The rear shield closes a servo motor and carries its rear bearing and resolver. Depths are in mm inward from its seating face on the housing; y is up.

- Housing: 120 square with hollowed corners, bore 106; M4 threads at (±33, ±53) and (±53, ±33); a 3 mm pin at (20, -55) stands out 3.5. An O-ring of 2 mm cord seals the bore.
- Bearing 47 x 14, from 25 to 39, free to slide, with an O-ring of 1.5 mm cord round it; a wave spring, 46.6 across and 2.2 high, sits behind it with 260 N. Radial load 232 N.
- Resolver: 52 across, from -6 to 20, held by three M3 screws on a 29.4 radius, the first at the top. The floor under its clamps lies at -4.
- Resolver connector: upright 13 x 5.5 window at (35.5, 0); M3 screw at (35.5, 11).
- Cover: lip 83.9 across, O-ring of 2 mm cord, seat at -12.5; four M4 screws on a 104 circle, on the diagonals.
- Beyond a 64 circle, leads and windings start at 12.5.
- 120 °C, oil mist; 3,000 a year.

Bearing and resolver must share the housing's axis, so one deep hub holds both. Milled from solid it would start as a 2 kg block; A380 is die-cast close to shape, with 0.8 mm left on the turned faces.

The hub is 60 mm across at its end, inside the windings, and leaves 6.5 mm of wall round the bearing. Six drafted ribs, 4 mm thick at the root, tie it to the web and slope down to clear the leads. The bearing seat is 47.02 mm, so the outer ring can slide; an O-ring groove, 2 mm wide and 1.2 deep, stops the ring from turning.

The 84 mm recess takes the cover's lip, with the O-ring's groove round its mouth. The eight screw heads sit in 8 mm counterbores over 7 mm of metal. Cored pockets under the cover keep the rim's wall even for casting.

The part in build123d (millimetres):

```python
"""Rear shield. z runs inward from the outer face round the cover's seat; the seating face on the housing, from which the depths count, is at z = 11."""

import math
from build123d import *

FRAME = 120
SHIELD_HOLLOW = (39, 8, 6)
GROOVE_W = 1.5
GROOVE_DEPTH, HOLLOW_GROOVE_DEPTH = 2.5, 1.5
FLAT_GROOVES = (31.6, 35.3)  # from the middle of a flat
HOLLOW_GROOVE = 54.5  # from the axis, in the wall of the hollow
GROOVE_LIP = 0.35
TIE_SIDE, TIE_OUT = 33, 53  # shield screws, one in each shoulder
THREAD = {3: (0.5, 2.5, 3.4), 4: (0.7, 3.3, 4.5), 5: (0.8, 4.2, 5.5), 8: (1.25, 6.8, 9)}
DRILL_POINT = 118
COUNTERBORE = 8
TIE_GRIP = 7  # shield metal under the screw's head
LEAD_IN = 0.5
SHIELD_T = 11
BORE = 106  # stator seat and both shield registers
PIN_AT = (20, -55)
PIN_D = 3
PIN_OUT = 3.5
PIN_SOCKET_L = PIN_OUT + 1
SPIGOT_PLAY = 0.1
SPIGOT_L = 7
SPIGOT_INSIDE = 97
CORD_DEPTH, CORD_SLOT = 1.6, 2.7
CORD_LAND = 2  # from the shield's face to the groove
STOCK = 0.8  # on the machined faces of the shields and the cover
DRAFT = 1.5
CORE_DRAFT = 3
CAST_R, CORE_R = 1.5, 0.8
RIB_T = 4
SEAT_D, SEAT_H = 116, 1.5  # the round seat of the cover
EDGE_R = 0.8
RECESS_D, RECESS_FLOOR = 84, 7  # resolver recess
REAR_HUB_D, REAR_HUB_END = 60, 51
REAR_HUB_HOLE = 38
REAR_RIBS, REAR_RIB_H, REAR_RIB_REACH = 6, 14, 44
RIM_POCKET, RIM_POCKET_DEPTH, RIM_BOSS = (93, 109), 10.5, 7.6
SHOULDER_CORE_AT, SHOULDER_CORE, SHOULDER_CORE_DEPTH = (26, 55), 4, 7
RECEPTACLE_R, RECEPTACLE_SLOT, RECEPTACLE_LUG = 35.5, (13, 5.5), 11  # on +x: its window, and from there up to its screw
CREEP_DEPTH = 1.2
CREEP_SLOT = 2
COVER_PCD = 104
COVER_TAP, COVER_DRILL = 8.6, 10
REAR_BEARING, REAR_BEARING_AT = (20, 47, 14, 4.3, 7.9), 36  # 6204, floating
FLOAT_PLAY = 0.02
WAVE_H = 2.2
WAVE_AT = REAR_BEARING_AT - WAVE_H
CREEP_AT = REAR_BEARING_AT + REAR_BEARING[2] / 2
RESOLVER_D, RESOLVER_L, RESOLVER_AT = 52, 26, 5
RESOLVER_END = RESOLVER_AT + RESOLVER_L
CLAMP_R = 29.4
CLAMP_TAP = 7
CLAMP_DRILL = 8.5
CLAMP_BOSS = 8
ON_BASE = (Align.CENTER, Align.CENTER, Align.MIN)
HANGING = (Align.CENTER, Align.CENTER, Align.MAX)


def slope(degrees):
    return math.tan(math.radians(degrees))


def polar(radius, degrees):
    return radius * math.cos(math.radians(degrees)), radius * math.sin(math.radians(degrees))


def in_shoulders(side, out):
    """Eight places, one toward each end of each flat, in order round the frame."""
    return sorted([(a * u, b * v) for u, v in ((side, out), (out, side)) for a in (1, -1) for b in (1, -1)], key=lambda p: math.atan2(p[1], p[0]))


TIE_HOLES = in_shoulders(TIE_SIDE, TIE_OUT)
SHOULDER_CORES = in_shoulders(*SHOULDER_CORE_AT)
COVER_HOLES = [polar(COVER_PCD / 2, 45 + 90 * k) for k in range(4)]
RECEPTACLE_HOLE = (RECEPTACLE_R, RECEPTACLE_LUG)
CLAMP_HOLES = [polar(CLAMP_R, 90 + 120 * k) for k in range(3)]


def half_section(points, plane=Plane.XZ):
    """A face through corners, which are (radius, z) on the usual plane; a third number rounds that corner."""
    with BuildSketch(plane) as section:
        with BuildLine():
            Polyline(*[p[:2] for p in points], close=True)
        make_face()
        for p in points:
            if len(p) > 2:
                fillet(section.vertices().sort_by_distance((p[0], p[1], 0))[0], p[2])
    return section.sketch


def inside(profile):
    """The room between a bored profile and the axis."""
    return half_section([(0, profile[0][1]), *profile, (0, profile[-1][1])])


def outside(profile, reach=FRAME):
    """The room outside a turned profile."""
    return half_section([(reach, profile[0][1]), *profile, (reach, profile[-1][1])])


def tapped_hole(size, thread, drilled):
    """A blind tapped hole that runs down from z = 0."""
    core = THREAD[size][1] / 2
    with BuildPart() as hole:
        revolve(inside([(size / 2, 0), (size / 2, -thread), (core, -thread), (core, -drilled), (0.001, -drilled - core / slope(DRILL_POINT / 2))]), Axis.Z)
    return hole.part


def drilled_hole(d, depth):
    """A blind plain hole that runs down from z = 0."""
    with BuildPart() as hole:
        revolve(inside([(d / 2, 0), (d / 2, -depth), (0.001, -depth - d / 2 / slope(DRILL_POINT / 2))]), Axis.Z)
    return hole.part


def sharp_corners(outline):
    """The corners in which two edges meet at an angle."""
    edges = outline.wire().order_edges()
    return [outline.vertices().sort_by_distance(b @ 0)[0] for a, b in zip(edges, [*edges[1:], edges[0]]) if (a % 1).dot(b % 0) < 0.99]


def frame_outline(hollow, grooved=False):
    """Four flats and four corner hollows."""
    wall, hollow_r, shoulder_r = hollow
    with BuildSketch() as outline:
        Rectangle(FRAME, 2 * wall)
        Rectangle(2 * wall, FRAME)
        corners = outline.vertices().group_by(lambda v: round(math.hypot(v.X, v.Y)))
        fillet(corners[1], shoulder_r)
        fillet(outline.vertices().group_by(lambda v: round(math.hypot(v.X, v.Y)))[0], hollow_r)
        if grooved:
            with PolarLocations(0, 4):
                with Locations(*[(FRAME / 2, side * u) for u in FLAT_GROOVES for side in (1, -1)]):
                    SlotOverall(2 * GROOVE_DEPTH, GROOVE_W, mode=Mode.SUBTRACT)
                with Locations((HOLLOW_GROOVE, wall), (HOLLOW_GROOVE, -wall)):
                    SlotOverall(2 * HOLLOW_GROOVE_DEPTH, GROOVE_W, rotation=90, mode=Mode.SUBTRACT)
            chamfer(sharp_corners(outline), GROOVE_LIP)  # the lips of the grooves
    return outline.sketch


def spigot_profile(face, way):
    """A shield's spigot with its O-ring groove, from its tip to the face that seats on the housing."""
    r, root = (BORE - SPIGOT_PLAY) / 2, BORE / 2 - CORD_DEPTH
    steps = [(r - LEAD_IN, SPIGOT_L), (r, SPIGOT_L - LEAD_IN), (r, CORD_LAND + CORD_SLOT), (root, CORD_LAND + CORD_SLOT), (root, CORD_LAND),
             (r, CORD_LAND), (r, 0)]
    return [(radius, face + way * z) for radius, z in steps]


def cast_ring(inner, outer, root, tip, draft=CORE_DRAFT):
    """The section of a drafted ring; its radii hold at the tip."""
    lean = abs(tip - root) * slope(draft)
    return half_section([(max(inner - lean, 0), root), (outer + lean, root), (outer, tip), (inner, tip)])


def rib(corners):
    """A drafted rib along x, through (radius, z) corners; the first two lie at its root."""
    root, tip = corners[0][1], corners[-1][1]
    with BuildPart() as web:
        extrude(half_section(corners), RIB_T, both=True)
        flank = [(RIB_T, root - 1), (RIB_T, root), (RIB_T / 2, root, CORE_R), (RIB_T / 2 - (tip - root) * slope(CORE_DRAFT), tip, CORE_R)]
        extrude(half_section([*flank, *[(-u, *rest) for u, *rest in flank[::-1]]], Plane.YZ), FRAME, dir=(1, 0, 0), mode=Mode.INTERSECT)
    return web.part


REAR_WEB_AT = SHIELD_T + STOCK
RECESS_PROFILE = [
    (RECESS_D / 2 + CORD_SLOT, -SEAT_H), (RECESS_D / 2 + CORD_SLOT, CORD_DEPTH - SEAT_H), (RECESS_D / 2 + 0.3, CORD_DEPTH - SEAT_H),
    (RECESS_D / 2, CORD_DEPTH - SEAT_H + 0.3),
    (RECESS_D / 2, RECESS_FLOOR), (RESOLVER_D / 2 + LEAD_IN, RECESS_FLOOR), (RESOLVER_D / 2, RECESS_FLOOR + LEAD_IN), (RESOLVER_D / 2, RESOLVER_END),
    (REAR_HUB_HOLE / 2, RESOLVER_END), (REAR_HUB_HOLE / 2, WAVE_AT)]
REAR_SEAT_R = (REAR_BEARING[1] + FLOAT_PLAY) / 2
REAR_SEAT_PROFILE = [(REAR_SEAT_R + LEAD_IN, REAR_HUB_END), (REAR_SEAT_R, REAR_HUB_END - LEAD_IN), (REAR_SEAT_R, WAVE_AT)]


def cored_holes(places, d, face, depth, tip=(CORE_R,)):
    """Drafted pins with rounded tips that go into a face by a depth, which may be negative."""
    with BuildPart() as pins:
        with Locations(*[(x, y, face) for x, y in places]):
            add(revolve(inside([(d / 2, 0), (d / 2 - abs(depth) * slope(CORE_DRAFT), depth, *tip)]), Axis.Z, mode=Mode.PRIVATE))
    return pins.part


def pocket(core, end):
    """Rounds the edges at the tip of each core: its lowest (0) or its highest (-1) ones."""
    return Compound([solid.fillet(CORE_R, solid.edges().group_by(Axis.Z)[end]) for solid in core.solids()])


def rear_shield_casting():
    hub_end, spigot_end, hub_root = REAR_HUB_END + STOCK, SHIELD_T + SPIGOT_L + STOCK, REAR_HUB_D / 2 + (REAR_HUB_END + STOCK - REAR_WEB_AT) * slope(DRAFT)
    with BuildPart() as casting:
        outline = frame_outline(SHIELD_HOLLOW).moved(Location((0, 0, SHIELD_T)))
        extrude(outline, SHIELD_T, dir=(0, 0, -1), taper=DRAFT)
        fillet(casting.edges().group_by(Axis.Z)[0], EDGE_R)
        extrude(outline, STOCK, dir=(0, 0, 1))
        revolve(cast_ring(0, SEAT_D / 2 - 0.4, 0, -SEAT_H - STOCK, 10), Axis.Z)
        revolve(half_section([  # hub, web and spigot
            (0, SHIELD_T), (SEAT_D / 2 - 2, SHIELD_T), (SEAT_D / 2 - 2, REAR_WEB_AT), (BORE / 2 + STOCK + 0.3, REAR_WEB_AT, CORE_R),
            (BORE / 2 + STOCK, spigot_end), (SPIGOT_INSIDE / 2, spigot_end),
            (SPIGOT_INSIDE / 2 - SPIGOT_L * slope(CORE_DRAFT), REAR_WEB_AT, CAST_R), (hub_root, REAR_WEB_AT, CAST_R),
            (REAR_HUB_D / 2, hub_end), (0, hub_end)]), Axis.Z)
        with PolarLocations(0, REAR_RIBS, 90):
            add(rib([(REAR_HUB_D / 2 - 1, REAR_WEB_AT), (REAR_RIB_REACH, REAR_WEB_AT), (REAR_HUB_D / 2 - 1, REAR_WEB_AT + REAR_RIB_H)]))
        with Locations(*[(x, y, SHIELD_T) for x, y in CLAMP_HOLES]):
            Cone(CLAMP_BOSS / 2 + 0.4, CLAMP_BOSS / 2, CLAMP_DRILL, align=ON_BASE)
        revolve(inside([  # the cored recess and bores
            (RECESS_D / 2 - STOCK / 2, -SEAT_H - STOCK), (RECESS_D / 2 - STOCK, RECESS_FLOOR - STOCK, CAST_R),
            (RESOLVER_D / 2 - STOCK / 2, RECESS_FLOOR - STOCK),
            (RESOLVER_D / 2 - 1.6 * STOCK, RESOLVER_END - STOCK, CAST_R), (REAR_HUB_HOLE / 2 - STOCK, RESOLVER_END - STOCK),
            (REAR_HUB_HOLE / 2 - STOCK / 2, WAVE_AT + STOCK),
            (REAR_SEAT_R - 1.4 * STOCK, WAVE_AT + STOCK, CAST_R), (REAR_SEAT_R - STOCK / 2, hub_end)]), Axis.Z, mode=Mode.SUBTRACT)
        with BuildSketch(Plane.XY.offset(-SEAT_H - STOCK)):  # four pockets under the cover keep the rim's wall even
            Circle(RIM_POCKET[1] / 2)
            Circle(RIM_POCKET[0] / 2, mode=Mode.SUBTRACT)
            with PolarLocations(COVER_PCD / 2, 4, 45):
                Rectangle(COVER_PCD / 2, RIM_BOSS, mode=Mode.SUBTRACT)
            fillet(vertices(), CAST_R + 0.5)
        add(pocket(extrude(amount=RIM_POCKET_DEPTH, taper=CORE_DRAFT, mode=Mode.PRIVATE), -1), mode=Mode.SUBTRACT)
        add(cored_holes(TIE_HOLES, COUNTERBORE - STOCK, 0, SHIELD_T - TIE_GRIP - STOCK / 2), mode=Mode.SUBTRACT)
        add(cored_holes(SHOULDER_CORES, SHOULDER_CORE, REAR_WEB_AT, -SHOULDER_CORE_DEPTH), mode=Mode.SUBTRACT)
    return casting.part


with BuildPart() as shield:
    add(rear_shield_casting())
    revolve(inside([(FRAME, -SEAT_H - 2 * STOCK), (FRAME, -SEAT_H)]), Axis.Z, mode=Mode.SUBTRACT)
    revolve(inside([(FRAME, REAR_HUB_END), (FRAME, REAR_HUB_END + 2 * STOCK)]), Axis.Z, mode=Mode.SUBTRACT)
    tip = SHIELD_T + SPIGOT_L
    revolve(outside([(SPIGOT_INSIDE / 2 - 1, tip + 2 * STOCK), (SPIGOT_INSIDE / 2 - 1, tip), *spigot_profile(SHIELD_T, 1)]), Axis.Z, mode=Mode.SUBTRACT)
    revolve(inside(RECESS_PROFILE), Axis.Z, mode=Mode.SUBTRACT)
    revolve(inside(REAR_SEAT_PROFILE), Axis.Z, mode=Mode.SUBTRACT)
    with Locations(*[(x, y, SHIELD_T - TIE_GRIP) for x, y in TIE_HOLES]):
        Cylinder(COUNTERBORE / 2, SHIELD_T, align=HANGING, mode=Mode.SUBTRACT)
        Cylinder(THREAD[4][2] / 2, TIE_GRIP, align=ON_BASE, mode=Mode.SUBTRACT)
    with Locations(*[Location((x, y, -SEAT_H), (180, 0, 0)) for x, y in COVER_HOLES]):
        add(tapped_hole(4, COVER_TAP, COVER_DRILL), mode=Mode.SUBTRACT)
    with Locations(*[Location((x, y, RECESS_FLOOR), (180, 0, 0)) for x, y in CLAMP_HOLES]):
        add(tapped_hole(3, CLAMP_TAP, CLAMP_DRILL), mode=Mode.SUBTRACT)
    with Locations((0, 0, CREEP_AT)):
        Cylinder(REAR_SEAT_R + CREEP_DEPTH, CREEP_SLOT, mode=Mode.SUBTRACT)
    with BuildSketch(Plane.XY.offset(RECESS_FLOOR)):  # the resolver's receptacle and its screw
        with Locations((RECEPTACLE_R, 0)):
            SlotOverall(*RECEPTACLE_SLOT, rotation=90)
        with Locations(RECEPTACLE_HOLE):
            Circle(3 / 2)
    extrude(amount=REAR_WEB_AT - RECESS_FLOOR + CAST_R, mode=Mode.SUBTRACT)
    with Locations((*PIN_AT, SHIELD_T)):
        add(drilled_hole(THREAD[PIN_D][2], PIN_SOCKET_L), mode=Mode.SUBTRACT)

result = shield.part
```
